A ring coil of roughly 0.3 kg lies in a plastic housing with a gap of 2.05 mm between each of its end faces and the housing's flat floor. Something must fill each gap, keep the coil from sliding along its axis or turning, and soften knocks. It must not press hard: the steel inside loses accuracy under stress.

Each end face is 68.4 mm outside and 40.6 mm in the bore. Its edges are rounded to 3.9 mm, so it is flat only between about 48.3 and 60.7 mm diameter. The surface is polyester tape; the floor is polycarbonate. A bar in the middle can reach 80 °C. The two ends are alike, which makes 200,000 pieces a year.

A soft ring that sticks to both faces does all three jobs, so the pad is double-sided foam tape, cut on a steel-rule die. It needs no clips or screws.

Outside and bore are 61 and 48, which covers the flat part of the coil's face and stops where the edges curve away. The area is π/4 x (61² - 48²) = 1113 mm², nearly all of it on the flat, where the adhesive holds.

The free thickness is 3 mm. In a gap of 2.05 the foam is squeezed by 0.95, or 32%. This takes up moulding and winding tolerances and still leaves the foam soft. A 2 mm pad would not touch both faces.

The adhesive and the foam's set at 80 °C have to be tested.

The model, in build123d:

```python
"""Coil pad."""

from build123d import *

CORE_OD = 61
CORE_ID = 48
PAD_OD, PAD_ID, PAD_T = CORE_OD, CORE_ID, 3  # double-sided foam tape, drawn free; the case's floor squeezes it 32%
UP = (Align.CENTER, Align.CENTER, Align.MIN)
outside = PAD_OD
bore = PAD_ID
thickness = PAD_T

with BuildPart() as flat:
    Cylinder(outside / 2, thickness, align=UP)
    Hole(bore / 2)

result = flat.part
```
